The base axis of a robot ends its travel against an upright steel post, 24 mm thick and 84 mm long. You design the piece that holds this post in the cast iron base and lets it be changed with the robot standing.

Heights are from the floor of a slot in the base; y is the distance from the turning axis. The slot is 56 mm wide and starts at y 89.5 with 10 mm inside corners. It is open outward. Two M10 threads lie in its floor at y 156, 24 apart.

The post is 0.03 mm over size, for a press fit. It stands at y 107, with its foot at height 0. The striker hits it sideways, from either side, between heights 76 and 84. The turning waist passes above at height 86 or more. Peak drive torque gives 16.8 kN, and a full-speed overrun bends the post. Drips of spray get in. 300 a year.

The blow comes sideways, so I let the slot's walls take it and use the screws only to keep the piece in. The block is 55.9 mm wide, 0.1 less than the slot, and 78 mm long. It slides outward under the waist with its post.

Its height of 40 mm splits the post: 40 mm held and 44 mm free to bend. The force acts 60 mm above the middle of the grip, about 1,010 N m. On a 24 × 40 mm bore that presses with about 175 MPa at the ends, well within quenched and tempered 42CrMo4. An overrun presses harder. With a yield of 750 MPa the post bends at about 1,730 N m at the block's top, which takes 43 kN at the striker, and the bore's mouth then bears about 450 MPa. That is still below the block's own yield of about 650 MPa.

The post's hole is reamed right through, so a bent post can be pressed out and the block used again. Two 11 mm holes take the screws at the outer end, clear of the post. The corners have the slot's 10 mm radius. The block is milled from flat bar, tumbled and blackened.

CAD program (build123d, mm):

```python
"""J1 stop block. The slot's floor, height 0, lies at z = 106; y counts from the turning axis."""

import math
from typing import NamedTuple
from build123d import *

X, Y, Z = Vector(1, 0, 0), Vector(0, 1, 0), Vector(0, 0, 1)
LEAD_IN = 0.5
G_QUARTER = 13.16  # pipe thread G1/4
PITCH = {3: 0.5, 4: 0.7, 5: 0.8, 6: 1, 8: 1.25, 10: 1.5, 12: 1.75, G_QUARTER: 1.337, 14: 1.5, 16: 2}
TAP_DRILL = {3: 2.5, 4: 3.3, 5: 4.2, 6: 5, 8: 6.8, 10: 8.5, 12: 10.2, G_QUARTER: 11.8, 14: 12.5, 16: 14}
CLEAR = {3: 3.4, 4: 4.5, 5: 5.5, 6: 6.6, 8: 9, 10: 11, 12: 13.5, 16: 17.5}
DRILL_POINT = math.tan(math.radians(20))
EASY = 0.1


class Stop(NamedTuple):
    """A ductile post with a polyurethane buffer, seated at the foot of a well, so that it has a length to bend over."""
    r: float  # from the axis
    d: float
    length: float
    free: float  # what stands out of the seat
    well: float  # depth


J1_STOP = Stop(107, 24, 84, 44, 44)
BASE_TOP = 190
STOP_BLOCK = (56, 78, 40)
STOP_BLOCK_Y = 90
STOP_BLOCK_R = 10
STOP_SCREWS = [(-12, 156), (12, 156)]


def across(axis):
    """The two directions that lie square to a main axis."""
    return (Y, Z) if abs(axis.X) > 0.5 else (X, Z) if abs(axis.Y) > 0.5 else (X, Y)


def facing(point, axis):
    return Plane(Vector(point), x_dir=across(axis)[0], z_dir=axis)


def along(point, axis):
    return facing(point, axis).location


def spots(centre, axis, pairs):
    u, v = across(axis)
    return [Vector(centre) + u * a + v * b for a, b in pairs]


def corners(centre, axis, w, h):
    return spots(centre, axis, [(a * w / 2, b * h / 2) for a, b in ((1, 1), (-1, 1), (-1, -1), (1, -1))])


def rounded_box(u0, u1, v0, v1, r):
    return [(u1 - r, v1 - r, r), (u0 + r, v1 - r, r), (u0 + r, v0 + r, r), (u1 - r, v0 + r, r)]


def tangents(circles, inset=0):
    """The straight runs of a band that lies counter-clockwise round circles (u, v, r); a negative r is a hollow curve."""
    runs = []
    for (u0, v0, r0), (u1, v1, r1) in zip(circles, circles[1:] + circles[:1]):
        a = math.atan2(v1 - v0, u1 - u0) - math.acos((r0 - r1) / math.hypot(u1 - u0, v1 - v0))
        runs.append([(u + (r - inset) * math.cos(a), v + (r - inset) * math.sin(a)) for u, v, r in ((u0, v0, r0), (u1, v1, r1))])
    return runs


def band(plane, circles, inset=0):
    """The face inside that band."""
    runs = tangents(circles, inset)
    with BuildSketch(plane) as sketch:
        with BuildLine():
            for (start, end), (after, _) in zip(runs, runs[1:] + runs[:1]):
                Line(start, end)
                if math.dist(end, after) > 1e-6:
                    TangentArc(end, after, tangent=Vector(end) - Vector(start))
        make_face()
    return sketch.sketch


def prism(plane, points, amount):
    """A polygon of (u, v) or (u, v, corner radius), drawn out along the plane's normal."""
    with BuildPart() as body:
        extrude(profile(plane, points), amount, dir=plane.z_dir)
    return body.part


def profile(plane, points):
    with BuildSketch(plane) as sketch:
        Polygon(*[p[:2] for p in points], align=None)
        for u, v, r in (p for p in points if len(p) == 3):
            fillet(sketch.vertices().sort_by_distance((u, v, 0))[0], r)
    return sketch.sketch


def revolved(points, place=Location()):
    """A body of revolution about z from (r, z) or (r, z, corner radius)."""
    with BuildPart() as body:
        revolve(profile(Plane.XZ, points), Axis.Z)
    return place * body.part


class Cut(NamedTuple):
    """A machined feature. "at" lies on its mouth, or on the finished face of a "face" or "flat"; "out" points to the tool."""
    what: str
    kind: str  # face, flat, bore, pocket, drill, tap, ream
    at: list
    out: Vector
    size: object  # a diameter, or width, height and corner radius
    depth: float
    cored: float = 0  # diameter that is free before the cut
    island: float = 0  # diameter that is left standing
    fit: bool = False
    through: bool = False
    over: float = 0  # stock above the mouth
    flat: bool = False  # drilled with a flat bottom
    fine: float = 0  # the pitch of a thread that isn't coarse


def pitch_of(cut):
    return cut.fine or PITCH[cut.size]


def drill_size(cut):
    return round({"tap": cut.size - cut.fine if cut.fine else TAP_DRILL.get(cut.size), "ream": round(cut.size) - (0.2 if cut.size < 13 else 0.5)}.get(cut.kind, cut.size), 2)


def pilot_depth(cut):
    return cut.depth + (0 if cut.through else 3 * pitch_of(cut) if cut.kind == "tap" else 1 if cut.kind == "ream" else 0)


def machine(cuts):
    """Takes the features out of the part that is being built."""
    for cut in cuts.values():
        low, high = (0, cut.depth) if cut.kind in ("face", "flat") else (-cut.depth, cut.over)
        if cut.kind in ("flat", "pocket"):
            w, h, r = cut.size
            tool = prism(Plane.XY.offset(low), [(p.X, p.Y, r)[:3 if r else 2] for p in corners((0, 0, 0), Z, w, h)], high - low)
        else:
            r, inner = cut.size / 2, cut.island / 2
            wall = [(r, -LEAD_IN), (r + LEAD_IN + high, high)] if cut.fit else [(r, high)]
            floor = [(inner, low), (r, low)]
            if cut.kind in ("drill", "tap", "ream") and not (cut.through or cut.flat):
                tip, end = drill_size(cut) / 2, -pilot_depth(cut)
                floor = [(0, end - tip * DRILL_POINT), (tip, end)] + [(tip, low), (r, low)] * (cut.kind != "drill")
            tool = revolved(floor + wall + [(inner, high)])
        add([along(point, cut.out) * tool for point in cut.at], mode=Mode.SUBTRACT)


def clearance(what, at, out, screw, depth, over=0):
    return Cut(what, "drill", at, out, CLEAR[screw], depth, through=True, over=over)


def reamed(what, at, out, d, depth, through=False, over=0):
    return Cut(what, "ream", at, out, d, depth, through=through, over=over)


STOP_FLOOR = BASE_TOP - J1_STOP.well - STOP_BLOCK[2]
STOP_BLOCK_TOP = STOP_FLOOR + STOP_BLOCK[2]
STOP_BLOCK_OUTLINE = rounded_box((EASY - STOP_BLOCK[0]) / 2, (STOP_BLOCK[0] - EASY) / 2, STOP_BLOCK_Y, STOP_BLOCK_Y + STOP_BLOCK[1], STOP_BLOCK_R)
STOP_BLOCK_CUTS = {
    "post": reamed("seat of the J1 stop post, through so that a bent one presses out", [(0, J1_STOP.r, STOP_BLOCK_TOP)], Z, J1_STOP.d, STOP_BLOCK[2], True),
    "screws": clearance("screws", spots(Z * STOP_BLOCK_TOP, Z, STOP_SCREWS), Z, 10, STOP_BLOCK[2]),
}

with BuildPart() as block:
    extrude(band(Plane.XY.offset(STOP_FLOOR), STOP_BLOCK_OUTLINE), STOP_BLOCK[2], dir=Z)
    machine(STOP_BLOCK_CUTS)

result = block.part
```
